In a robot vacuum, the brush housing hangs on two plastic pins of 4 mm that lie in open saddles. This part keeps one pin in its saddle. Measured from the centre of its screw hole:

- the saddle is flat on top and 4.4 mm wide, and runs from 10.4 mm ahead to 2.3 mm behind;
- the pin's axis crosses it 5.5 mm ahead, with the pin's top 0.2 mm below the flat;
- an upright wall stands 10.4 mm ahead;
- the hole takes one thread-forming screw of 2.2 mm, with a 4.2 mm head.

The pin rocks through 8.5° as the brush follows the floor, in dust and without grease. If half of the robot's 30 N lands on the brush housing, each pin pushes up with about 8 N. 400,000 a year are needed.

A pin that rocks dry against the cap calls for acetal, and the part is small enough to mould in many cavities at once.

It is a strip, 13.2 × 4.6 × 1.8 mm, about as wide as the saddle, with two lips at its front end. It bridges the pin's slot and rests on the saddle at both sides of it, so tightening the screw can't clamp the pin; the 0.2 mm gap stays.

One screw lets a strip turn, and the upright wall doesn't prevent that. The front end stops 0.2 mm short of it, but the corners of a plain strip, rounded to 0.8 mm, reach only √(9.4² + 1.5²) + 0.8 = 10.3 mm from the hole's centre, so they pass the wall at 10.4 mm. Only the screw's grip would keep such a strip over the pin. So a lip runs down each side of the saddle, from 8.2 to 10.2 mm ahead of the hole, where both sides are free: each is 1 mm thick and 1.5 mm deep, with 4.6 mm between them. Over that length the strip is 4.6 + 2 × 1 = 6.6 mm wide, to carry them.

Pushed up, the strip bends about the screw. Counting only the plastic beside the 2.5 mm hole, 8 × 5.5 = 44 N mm acts on 2.1 × 1.8² / 6 = 1.13 mm³, or 39 MPa. Acetal yields at about 65 MPa, and the screw's head helps.

The part in OpenSCAD (millimetres):

```openscad
// Hinge cap.

$fn = 96;
eps = 0.01;

LEFT = -1;
RIGHT = 1;
SIDES = [LEFT, RIGHT];

WALL = 1.8;
SMALL_CLEAR = 2.5;  // thread-forming 2.2
HINGE_Y = 58.2;
HINGE_SCREWS = [for (side = SIDES) [-45, side * HINGE_Y]];
CELL_BAY = [-95.5, -57.3, -74, 62];

front = CELL_BAY[1] + 2.1 - HINGE_SCREWS[0][0];

module oblong(x0, x1, y0, y1, r = 0) {
    offset(r = r) offset(delta = -r)
        translate([x0, y0]) square([x1 - x0, y1 - y0]);
}

// The strip, rounded at its back end only
module strip() {
    oblong(front, 3, -2.3, 2.3, 0.8);
    oblong(front, 0, -2.3, 2.3);
}

module cap() {
    difference() {
        union() {
            linear_extrude(WALL) strip();
            // A wider front end, with a lip down each side of the saddle, keeps the strip from turning about its screw
            translate([0, 0, -1.5])
                linear_extrude(WALL + 1.5) oblong(front, front + 2, -3.3, 3.3, 0.5);
        }
        translate([0, 0, -2])
            linear_extrude(2) oblong(front - 1, front + 3, -2.3, 2.3);
        translate([0, 0, -eps])
            cylinder(d = SMALL_CLEAR, h = WALL + 2 * eps);
    }
}

cap();
```
